A lift motor hangs under a metal mount at the front end of a boom, and the top of that mount needs a streamlined cover. Take the motor's axis and the boom's centreline as datum. The mount's flat top is 16 mm up and 71 mm across, and has M3 threads 29 mm to each side. Below 7 mm up, the mount widens to 81 mm across. Its necks, 32 mm wide, reach 61 mm fore and aft, and the 31.75 mm boom begins 64 mm aft. Two M4 screws in the boom's top, 71 and 83 mm aft, have heads that stand 2.2 mm above it. A matching lower shell meets the cover at the boom's height, where the pod is 86 mm wide. The motor draws its cooling air down through four 13 mm holes in the mount's top. The cover must come off to reach the motor's screws. Air loads stay near 10 N. Two are fitted to each aircraft, 120 a year.

Cooling sets the top of this cover. The mount's four holes pass 531 mm², so the cover needs more than that: five slots of 40 × 4 mm give about 780 mm². At the middle, 7.5 mm of height between cover and mount lets the air spread to all four holes. The slots face up, so rain can enter too.

PA12 powder printing makes the double-curved shell with its bosses in one piece, without a mould. The wall is 1.5 mm, and the last 16 mm of the pointed nose are solid.

The cover is 220 mm long. Its tail narrows to 17.7 mm from the centreline, which leaves 0.3 mm between its inside and the boom. Over the rear M4 screw's head only about 0.2 mm is left, less than a print can vary, so a cover that touches there is eased inside with a file. Two 10 mm bosses stand on the mount's top. Their M3 screws clamp 2 mm of nylon and lie in 6.4 mm wells.

The model, in build123d:

```python
"""Front pod cap."""

import math
from bisect import bisect
from build123d import *

SIDES = (1, -1)  # port, starboard
CLEAR = {2.2: 2.5, 2.9: 3.2, 3: 3.4, 4: 4.5, 5: 5.5, 6: 6.6}  # clearance holes
SEAM_Z = 322
DRAFT = 1.5
POD = [(x, w, z0, mid, z1, 2.5, 3.2) for x, w, z0, mid, z1 in (
    (830, 2, 270, 272, 274), (824, 11, 262, 273, 283), (805, 22, 254, 275, 296), (770, 35, 246, 281, 312),
    (720, 49, 239, 292, 332), (650, 64, 235, 310, 354), (560, 78, 233, SEAM_Z, 377), (450, 89, 232, SEAM_Z, 399),
    (300, 97, 231, SEAM_Z, 422), (150, 100, 230, SEAM_Z, 438), (0, 100, 228, SEAM_Z, 447), (-100, 100, 227, SEAM_Z, 449),
    (-200, 99, 226, SEAM_Z, 446), (-350, 94, 230, SEAM_Z, 432), (-430, 89, 238, SEAM_Z, 422), (-520, 78, 253, 328, 409),
    (-600, 65, 272, 336, 396), (-650, 53, 290, 342, 388), (-672, 42, 303, 344, 382))]
POD_WALL = 1.5
POD_NECK = [(0, 43, -28, 0, 25, 3, 3), (-35, 39, -26, 0, 24, 3, 3), (-60, 28, -22, 0, 22, 2.8, 2.8),
            (-88, 20, -19, 0, 19.5, 2.2, 2.2), (-112, 17.7, -17.7, 0, 17.7, 2, 2)]
FRONT_POD = [(108, 1.5, -1.5, 0, 1.5, 2, 2), (98, 7, -5, 0, 5, 2.2, 2.2), (80, 18, -13, 0, 13, 2.5, 2.5),
             (55, 31, -22, 0, 21.5, 3, 3), (30, 39, -26, 0, 24, 3, 3), *POD_NECK]
POD_VENT_XS, POD_VENT, POD_VENT_Z = (-14, 14), (16, 5), -11
CAP_SLOT, CAP_SLOT_PITCH, CAP_SLOTS = (40, 4), 7.5, 5  # cooling air goes in here, through the mount's floor and the windings, and out of the bell
MOUNT_D = 71
MOUNT_Z = (-15, 16)
MOTOR_D = 74
CAP_SCREW_Y = 29
POD_MOUTH, POD_FLARE, POD_RIB_XS = MOTOR_D + 3, 15, (42, 48)  # the mouth round the bell flares downward by this angle, which blunts its lip
MAX_Z = (Align.CENTER, Align.CENTER, Align.MAX)
CUT = Mode.SUBTRACT


def rod(start, way, d, length):
    return Solid.make_cylinder(d / 2, length, Plane(start, z_dir=way))


def slab(xs, ys, zs):
    return Solid.make_box(abs(xs[1] - xs[0]), abs(ys[1] - ys[0]), abs(zs[1] - zs[0]), Plane((min(xs), min(ys), min(zs))))


def curve(points):
    return Edge.make_spline(points, parameters=list(range(len(points))))


def closed(*runs):
    """Curves through each run of points, joined end to end by straight lines."""
    edges = []
    for run, after in zip(runs, runs[1:] + runs[:1]):
        if len(run) > 1:
            edges.append(curve(run))
        if (run[-1] - after[0]).length > 1e-6:
            edges.append(Edge.make_line(run[-1], after[0]))
    return Wire(edges)


def row_at(rows, x):
    """The row at x, on curves that pass through the given rows and never overshoot them."""
    rows = sorted(rows)
    k = min(max(bisect([r[0] for r in rows], x) - 1, 0), len(rows) - 2)

    def slope(i, j):
        rates = [(b[j] - a[j]) / (b[0] - a[0]) for a, b in zip(rows, rows[1:])][max(i - 1, 0):i + 1]
        p, q = rates[0], rates[-1]
        return 2 * p * q / (p + q) if p * q > 0 else 0

    h = rows[k + 1][0] - rows[k][0]
    t = (x - rows[k][0]) / h
    return [(1 + 2 * t) * (1 - t) ** 2 * rows[k][j] + t * (1 - t) ** 2 * h * slope(k, j)
            + t * t * (3 - 2 * t) * rows[k + 1][j] + t * t * (t - 1) * h * slope(k + 1, j) for j in range(1, len(rows[0]))]


def hull_arch(rows, x, side, inset=0.0, count=20):
    """Points over the top (side 1) or under the bottom (-1) of a hull, from port to starboard, inset from its surface."""
    lean = math.tan(math.radians(DRAFT)) if rows is POD else 0
    here, ahead, behind = (row_at(rows, x + step) for step in (0, 0.5, -0.5))

    def spot(row, turn):
        w, z0, mid, z1, above, below = row
        n, high = (above, z1 - mid) if side > 0 else (below, z0 - mid)
        c, s = math.cos(turn), math.sin(turn)
        r = (abs(c) ** n + abs(s) ** n) ** (-1 / n)
        return Vector(0, (w - lean * abs(high) * r * s) * r * c, mid + high * r * s)

    points = []
    for k in range(count + 1):
        turn = math.pi * k / count
        p = spot(here, turn)
        along = (spot(here, turn + 1e-3) - spot(here, turn - 1e-3)).normalized()
        out = Vector(0, side * along.Z, -side * along.Y)
        q = p - out * inset * math.hypot(1, (spot(ahead, turn) - spot(behind, turn)).dot(out))
        points.append(Vector(x, q.Y, p.Z if k in (0, count) else q.Z))
    return points


def stations(x0, x1, count=20):
    return [x0 + (x1 - x0) * (k / count + (1 - math.cos(math.pi * k / count)) / 2) / 2 for k in range(count + 1)]


def hull_wire(rows, x, inset=0.0):
    ring = hull_arch(rows, x, 1, inset) + hull_arch(rows, x, -1, inset)[-2:0:-1]
    return Wire([Edge.make_spline(ring[3:] + ring[:3], periodic=True, parameters=list(range(len(ring) + 1)))])


def hull(rows, x0, x1, inset=0.0, count=16):
    return Solid.make_loft([hull_wire(rows, x, inset) for x in stations(x0, x1, count)])


def half_hull(rows, x0, x1, side, count=16):
    """What lies above or below the widest line."""
    return Solid.make_loft([closed(hull_arch(rows, x, side)) for x in stations(x0, x1, count)])


rows = FRONT_POD
side = 1

x0, x1 = rows[-1][0], rows[0][0]
outer = half_hull(rows, x0, x1, side)
with BuildPart() as part:
    add(outer)
    with BuildPart(mode=CUT):
        add(hull(rows, x0 - 1, x1 - 16 if rows is FRONT_POD else x1 + 1, POD_WALL))
        if side > 0:
            add([rod((0, way * CAP_SCREW_Y, MOUNT_Z[1]), (0, 0, 1), 10, 20) for way in SIDES], mode=CUT)
        else:  # ribs that the mount's necks are bonded to
            add([slab([way * x for x in POD_RIB_XS], (-14, 14), (MOUNT_Z[0] - 0.1, -40)) for way in SIDES], mode=CUT)
    if side > 0:
        add([rod((0, way * CAP_SCREW_Y, MOUNT_Z[1] + z), (0, 0, 1), d, 20) for way in SIDES for z, d in ((0, CLEAR[3]), (2, 6.4))], mode=CUT)
        with BuildSketch(Plane.XY.offset(MOUNT_Z[1])):
            with GridLocations(0, CAP_SLOT_PITCH, 1, CAP_SLOTS):
                SlotOverall(*CAP_SLOT)
        extrude(amount=20, mode=CUT)
    else:
        with Locations((0, 0, MOUNT_Z[0])):
            Cone(POD_MOUTH / 2 + 20 * math.tan(math.radians(POD_FLARE)), POD_MOUTH / 2, 20, align=MAX_Z, mode=CUT)
        with BuildSketch(Plane.XZ):
            with Locations(*[(x, POD_VENT_Z) for x in POD_VENT_XS]):
                SlotOverall(*POD_VENT)
        extrude(amount=MOUNT_D, both=True, mode=CUT)

result = part.part
```
